This is the housing over a mower's 550 mm cutter, and it also carries the engine and alternator, 45 kg with everything fitted, through 2 g jolts. From the crankshaft axis on the top face, with x forward, the engine needs three M8 bolts on a 203 mm circle at 45, 180 and 315 degrees and a 60 mm pilot; the lowest turning part is 67.2 mm down; four lifting lugs are welded on at x 13 and −285, y ±270; an alternator plate takes four M8 bolts, 84 × 238 mm apart, centred at x −236, and there a 30 mm pulley boss, below a 52 mm nose, and two 18 mm nuts at y ±92 slide 44 mm through the top; and each end holds a rubber flap by eleven M6 bolts at 50 mm pitch, 17 mm down. The alternator's cover stands on the top by four M6 bolts at x −290 and −180, y ±161, and a belt shield hangs under it from four M6 clinch nuts, in 8.7 mm holes at x −160 and −90, y ±73. It hangs in a chassis 608 mm wide, and 600 are built a year.

One sheet of 3 mm S235, folded down on all four sides, gives a flat seat for the engine and a guard round the blades. It is 580 mm wide, so the side skirts clear the blade tips by 12 mm and the chassis by 14. The skirts are 68 mm deep and just cover the lowest bolt head. The side skirts run the full length and close the corners.

With 2 g on 45 kg, 880 N acts midway between lug rows 540 mm apart: 119 N m. The flat top alone, less its openings on the centreline, has a modulus of about 730 mm³, so it sees some 163 MPa without help from the end skirts.

Slots 56 and 24 mm wide let the pulley boss and the nuts slide, and keep the deck clear of the nose. All holes are laser cut in the flat, and further holes take the alternator's cover and the belt shield. The front and rear walls have the same bolt row, so one flap fits both.

The model, in CadQuery:

```python
"""Deck."""

import math
import cadquery as cq

SIDES = (-1, 1)
MEDIUM = 3
CLEAR = {3: 3.4, 4: 4.5, 5: 5.5, 6: 6.6, 8: 9, 10: 11, 12: 13}  # clearance holes
PIN_PLAY = 0.3
DECK_FRONT = 337
DECK_REAR = -319
DECK_W = 580
DECK_H = 68
FLAP_BOLTS, FLAP_PITCH, FLAP_BOLT_Z = 11, 50, -17
ENGINE_PCD, ENGINE_BOLT_ANGLES, ENGINE_PILOT_D = 203, (45, 180, 315), 60  # vertical-shaft engine flange
ALTERNATOR_X = -235
ALTERNATOR_EAR_Y = 92
BELT_SLACK_OFF, BELT_TAKE_UP = 21, 23  # the alternator slides so far in its slots
BRACKET_BOLTS = (84, 238)
NOSE_SLOT_W = 56
NUT_SLOT_W = 24
SHIELD_W = 116
SHIELD_BOLTS = [(x, s * (SHIELD_W / 2 + 15)) for x in (-160, -90) for s in SIDES]
COVER_Y = 148
COVER_FEET = [(x, s * (COVER_Y + 13)) for x in (-290, -180) for s in SIDES]
SLOTS_X, SLOTS_L = ALTERNATOR_X + (BELT_SLACK_OFF - BELT_TAKE_UP) / 2, BELT_SLACK_OFF + BELT_TAKE_UP


def polar(r, degrees):
    return r * math.cos(math.radians(degrees)), r * math.sin(math.radians(degrees))


def grid(width, height, x=0, y=0):
    return [(x + a * width / 2, y + b * height / 2) for a in SIDES for b in SIDES]


def folded(plane, t, start, end):
    """The section of a sheet, t thick, that is folded down at start and end."""
    return (
        plane.moveTo(start, -DECK_H)
        .vLineTo(-2 * t)
        .tangentArcPoint((2 * t, 2 * t))
        .hLineTo(end - 2 * t)
        .tangentArcPoint((2 * t, -2 * t))
        .vLineTo(-DECK_H)
        .hLineTo(end - t)
        .vLineTo(-2 * t)
        .tangentArcPoint((-t, t))
        .hLineTo(start + 2 * t)
        .tangentArcPoint((-t, -t))
        .vLineTo(-DECK_H)
        .close()
    )


CLINCH_NUTS = {5: (8.7, 2, 6.4), 6: (11, 4, 8.7)}  # body, height, hole
ENGINE_BOLTS = [polar(ENGINE_PCD / 2, angle) for angle in ENGINE_BOLT_ANGLES]
FLAP_YS = [(k - (FLAP_BOLTS - 1) / 2) * FLAP_PITCH for k in range(FLAP_BOLTS)]

t, side, front, rear = MEDIUM, (DECK_W - MEDIUM) / 2, DECK_FRONT - MEDIUM / 2, DECK_REAR + MEDIUM / 2
length = DECK_FRONT - DECK_REAR

across = folded(cq.Workplane("YZ", origin=(DECK_REAR + 2 * t, 0, 0)), t, -DECK_W / 2, DECK_W / 2).extrude(length - 4 * t)
along = folded(cq.Workplane("XZ"), t, DECK_REAR, DECK_FRONT).extrude(DECK_W / 2 - 2 * t, both=True)
side_walls = (
    cq.Workplane("XY", origin=(0, 0, -DECK_H))
    .pushPoints([((front + rear) / 2, s * side) for s in SIDES])
    .rect(length, t)
    .extrude(DECK_H - 2 * t)
)
end_walls = (
    cq.Workplane("XY", origin=(0, 0, -DECK_H))
    .pushPoints([(front, 0), (rear, 0)])
    .rect(t, DECK_W - 2 * t - 1)
    .extrude(DECK_H - 2 * t)
)
flap_holes = (
    cq.Workplane("YZ")
    .pushPoints([(y, FLAP_BOLT_Z) for y in FLAP_YS])
    .circle(CLEAR[6] / 2)
    .extrude(length, both=True)
)
side_holes = (
    cq.Workplane("XZ")
    .pushPoints([(DECK_FRONT - 15, FLAP_BOLT_Z - 1)])
    .circle(4.5)
    .extrude(DECK_W, both=True)
)
top_holes = (
    cq.Workplane("XY")
    .circle((ENGINE_PILOT_D + PIN_PLAY) / 2)
    .pushPoints(ENGINE_BOLTS + grid(*BRACKET_BOLTS, SLOTS_X))
    .circle(CLEAR[8] / 2)
    .pushPoints(COVER_FEET)
    .circle(CLEAR[6] / 2)
    .pushPoints(SHIELD_BOLTS)
    .circle(CLINCH_NUTS[6][2] / 2)
    .pushPoints([(SLOTS_X, 0)])
    .slot2D(SLOTS_L + NOSE_SLOT_W, NOSE_SLOT_W)
    .pushPoints([(SLOTS_X, s * ALTERNATOR_EAR_Y) for s in SIDES])
    .slot2D(SLOTS_L + NUT_SLOT_W, NUT_SLOT_W)
    .extrude(-t)
)

result = (
    across.union(along)
    .union(side_walls)
    .union(end_walls)
    .cut(flap_holes)
    .cut(side_holes)
    .cut(top_holes)
)
```
